This is the core of a conveyor return roller, 400 a year, which joins two bearing housings and carries a cast polyurethane lagging of 130 mm diameter and 755 mm length. Taking one end of the lagging as datum, the steel housings' flanges, 113 mm across, fill the first and last 2 mm; behind each flange a body of 107.1 mm diameter is pressed 37 mm into the core, and the bearings' centres lie at 26 and 729 mm. The roller turns at 440 rpm outdoors in wet grit, with up to 1,000 N from the belt at mid-length.

A plain tube suits this job, so the shell is cut from stock 114.3 x 5 mm S355 tube and turned where it has to fit or run true.

**Outside.** Turning to 113 mm trues the skin and brings it flush with the housing flanges, so the lagging runs over both without a step. Phosphate and primer prepare the steel for the polyurethane.

**Ends.** The length is 751 mm, which leaves 2 mm for each flange. Both ends are bored to 107 mm, 39 mm deep. The housing body enters only 37 mm, so its flange seats before the body can meet the step.

**Wall.** Mid-length keeps the stock bore of 104.3 mm and a 4.35 mm wall. Bending there is 1,000 x 703 / 4 = 176 N m, or 4.5 N/mm² on a section of 38,800 mm³. The press fit asks more of the 3 mm end walls: if they took all the stretch, 0.1 / 107 x 210,000 = 196 N/mm². S355 has room for that and for the fit's tolerance; S235 would have little left.

The model, in FreeCAD:

```python
"""Shell, from its own end at z = 0, which lies 2 mm inside the lagging's end."""

import FreeCAD as App
import Part
from FreeCAD import Vector

ROLLER_L = 755
SHELL_D = 113
SHELL_BORE = 104.3
HOUSING_D = 107
HOUSING_L = 39
FLANGE_T = 2
SHELL_L = ROLLER_L - 2 * FLANGE_T

shell = Part.makeCylinder(SHELL_D / 2, SHELL_L)
shell = shell.cut(Part.makeCylinder(SHELL_BORE / 2, SHELL_L))
for z in (0, SHELL_L - HOUSING_L):
    shell = shell.cut(Part.makeCylinder(HOUSING_D / 2, HOUSING_L, Vector(0, 0, z)))

result = shell
Part.show(result)
```
